The post that carries three trays at the back of a restaurant robot is hidden by two half shells, and this is the front one, which guests see and staff wipe; 2,000 a year. Heights are from the floor and depths from the plane where the halves meet: the post is 80 mm wide, its front face 17 ahead and its top at 1,000; from it hexagon studs, 8 mm across flats, reach to 22 ahead at 35 to each side, 511, 722 and 933 high, and the trays' metal tabs are clamped against their ends. The deck's rim is at 292, the rear half brings six screws at 58 to each side, 340, 680 and 1,030 high, and the shell bears no load but knocks from dishes.

The trays must be clamped on metal, not on plastic that creeps. So the shell lets the studs' hexagons through in six 10.5 mm holes, and a 1.7 mm raised pad round each hole ends 0.3 mm short of their ends. The force of the M5 nuts on the tabs must go through the hexagons into the post. Pads of 2 mm, level with the hexagons, wouldn't ensure that: one that is moulded only 0.1 mm proud takes about 5 kN, most of a nut's pull, and loses it as it creeps. With the 0.3 mm of clearance the tabs bear on metal alone. It leaves the shell as much play between post and tabs, which does no harm to a cover that bears no load.

It is a tall, shallow shell of moulded black ABS with 3 mm walls, 164 mm wide and 20 deep, so its inner face rests on the post. It runs from 0.3 mm above the deck's rim to 1,098 mm high. The front edges are rounded at R12, and the foot flares to 252 mm.

Six bosses with 2.8 mm pilots take the screws from behind, so none shows in front. A 1.2 mm lip reaches 3 mm into the rear half; it lines up the long edges and closes the seam to light. The sides are drafted by 2 degrees for a two-plate mould.

The part in CadQuery (millimetres):

```python
"""Spine front. Its bosses take the screws of the rear half."""

import math
import cadquery as cq

WALL = 3  # all large shells
SEAM = 0.3  # between neighbouring shells
LAP, REBATE = 3, 1.6  # where shells lap: how far, and the wall that stands outside the lip
SIDES = (1, -1)  # left, right
FRONT = (0, -1, 0)
DECK_RIM = 292
SPINE_HALF = 82
SPINE_DEPTH = 20
SPINE_TOP = 1098
SPINE_R = 48
SPINE_FOOT, SPINE_FLARE = 126, 125
TRAY_Z = [531 + 211 * k for k in range(3)]
SPINE_POST = (80, 32)
PORT_BOSS = 10
POST_BOLT_X = (SPINE_POST[0] - PORT_BOSS) / 2
STUD_DROP = 20
STUD_Z = [z - STUD_DROP for z in TRAY_Z]
STUD_HEX = 5
PAD_GAP = 0.3  # the pads end this far short of the hexagons, so that the tabs are clamped on metal alone
STUD_HOLE = 10.5
SPINE_SCREWS = [(s * 58, z) for z in (340, 680, 1030) for s in SIDES]
PILOT = 2.8  # for 3.5 mm tapping screws


def front_plane(y):
    """Sketches in x and z that are extruded toward the front."""
    return cq.Workplane("XZ", origin=(0, y, 0))


def block(x=(-400, 400), y=(-400, 400), z=(0, 1400)):
    """A box between limits, to trim with."""
    return cq.Workplane().box(x[1] - x[0], y[1] - y[0], z[1] - z[0], centered=False).translate((x[0], y[0], z[0]))


def taper(point, d, length, draft=0.6):
    """A boss or core pin, d across at point, that grows by its draft over length toward the front."""
    return cq.Solid.makeCone(
        d / 2, d / 2 + length * math.tan(math.radians(draft)), length, cq.Vector(*point), cq.Vector(*FRONT)
    )


def spine_face(inset, y=0):
    """The spine's outline from the front; it runs past its open bottom."""
    half, r, top = SPINE_HALF - inset, SPINE_FLARE + inset, SPINE_TOP - inset
    centre = SPINE_HALF + SPINE_FLARE, DECK_RIM + math.sqrt(SPINE_FLARE**2 - (SPINE_HALF + SPINE_FLARE - SPINE_FOOT) ** 2)
    flare, toe = [
        (centre[0] - r * math.cos(math.radians(a)), centre[1] - r * math.sin(math.radians(a))) for a in (31, 62)
    ]
    corner = SPINE_R - inset
    bend = corner * (1 - math.sqrt(0.5))
    return (
        front_plane(y)
        .moveTo(-toe[0], 240)
        .lineTo(toe[0], 240)
        .lineTo(*toe)
        .threePointArc(flare, (half, centre[1]))
        .lineTo(half, top - corner)
        .threePointArc((half - bend, top - bend), (half - corner, top))
        .lineTo(corner - half, top)
        .threePointArc((bend - half, top - bend), (-half, top - corner))
        .lineTo(-half, centre[1])
        .threePointArc((-flare[0], flare[1]), (-toe[0], toe[1]))
        .close()
    )


def spine_body(inset=0, draft=2):
    """The front half of the spine as a solid, about the spine's middle plane."""
    sections = [
        spine_face(inset - y * math.tan(math.radians(draft)), y).val() for y in (inset / 3, inset - SPINE_DEPTH)
    ]
    return (
        cq.Workplane(obj=cq.Solid.makeLoft(sections, True))
        .faces("<Y")
        .edges()
        .filter(lambda e: e.Center().z > DECK_RIM + 5)
        .fillet(12 - inset)
    )


def spine_shell():
    return spine_body().cut(spine_body(WALL)).cut(block(z=(0, DECK_RIM + SEAM)))


studs = [(s * POST_BOLT_X, z) for s in SIDES for z in STUD_Z]

lip = (
    spine_face(REBATE)
    .extrude(-LAP)
    .cut(spine_face(WALL - 0.2).extrude(-LAP))
    .cut(block(z=(0, DECK_RIM + SEAM)))
)
part = spine_shell().union(lip)

for x, z in SPINE_SCREWS:
    part = part.union(cq.Workplane(obj=taper((x, 0, z), 6.5, SPINE_DEPTH - 2)))
    part = part.cut(cq.Workplane(obj=taper((x, 0, z), PILOT, SPINE_DEPTH - WALL, -0.5)))

# raised pads behind the trays' tabs; they end just short of the studs' hexagons
for x, z in studs:
    pad = cq.Solid.makeCone(10, 8, STUD_HEX - WALL - PAD_GAP, cq.Vector(x, -SPINE_DEPTH, z), cq.Vector(*FRONT))
    part = part.union(cq.Workplane(obj=pad))

part = part.cut(front_plane(-SPINE_DEPTH).pushPoints(studs).circle(STUD_HOLE / 2).extrude(10, both=True))

result = part
```
